- Links the yaw motor of a drone's camera gimbal to its roll motor. 500 a year.
- Datum: where the gimbal's three axes cross. y points backward, z up.
- Yaw motor: its rotating face looks down at z = 30. Two M2 threads at x = ±6.
- Roll motor: its fixed face looks backward at y = 32.5. Two M2 threads at z = ±6.
- Both motors are 18 mm across, with hollow shafts. Thin leads pass through each shaft, in a nylon bush of 5 mm outside.
- The roll frame below reaches 27 mm to each side and rolls 45 degrees each way. The camera's lens sweeps a radius of 25.1 mm.
- It carries about 60 g, centred near the datum; allow 7 g for landings.

The two motor faces stand at right angles, so one strip with one bend joins them. It needs no joint that could shift the axes.

I cut it by laser from 2 mm 5052-H32, which bends well at an inside radius of 2 mm. The strip is 18 mm wide, like the motors, and ends in a half round about each shaft. The level limb's underside is at z = 28, above the lens's 25.1 mm sweep. At 45 degrees of roll the roll frame's corners stay under it too.

In a 7 g landing, 60 g makes 4.1 N at 32.5 mm, or 0.13 N m. The upright limb then sees about 13 MPa at its upper screw hole, so the sheet is chosen for stiffness and not for strength.

Each face has a 5 mm hole for the bush and two 2.4 mm holes for the M2 screws.

CAD program (build123d, mm):

```python
"""Yaw arm."""

from build123d import *

M2_CLEAR = 2.4
GIMBAL_ROTOR_T = 5.2
GIMBAL_STATOR_T = 3
GIMBAL_AIR = 0.3
GIMBAL_SCREW = 6
GIMBAL_BUSH = 5
GIMBAL_MOTOR_T = GIMBAL_ROTOR_T + GIMBAL_AIR + GIMBAL_STATOR_T
SHEET_T, BEND_R, STRIP_W = 2, 2, 18
YOKE_BACK = 22
YAW_BACK, YAW_RISE = YOKE_BACK + SHEET_T + GIMBAL_MOTOR_T, 28


def gimbal_holes():
    """The face of a gimbal motor: its hollow shaft and two M2."""
    with BuildSketch() as holes:
        Circle(GIMBAL_BUSH / 2)
        with Locations((0, GIMBAL_SCREW), (0, -GIMBAL_SCREW)):
            Circle(M2_CLEAR / 2)
    return holes.sketch


def bent_strip(points, plane):
    """A strip whose inside follows the points, with the metal on their right."""
    with BuildPart() as strip:
        with BuildSketch(plane):
            with BuildLine():
                FilletPolyline(*points, radius=BEND_R)
                offset(amount=SHEET_T, side=Side.RIGHT)
            make_face()
        extrude(amount=STRIP_W / 2, both=True)
    return strip.part


r, back, top = STRIP_W / 2, Plane((0, YAW_BACK, 0), x_dir=(1, 0, 0), z_dir=(0, 1, 0)), Plane((0, 0, YAW_RISE), x_dir=(0, 1, 0), z_dir=(0, 0, 1))
with BuildPart() as arm:
    add(bent_strip([(YAW_BACK, 0), (YAW_BACK, YAW_RISE), (0, YAW_RISE)], Plane.YZ))
    with BuildSketch(back, top):
        Circle(r)
    extrude(amount=SHEET_T)
    with BuildSketch(back, top):
        add(gimbal_holes())
    extrude(amount=SHEET_T, mode=Mode.SUBTRACT)

result = arm.part
```
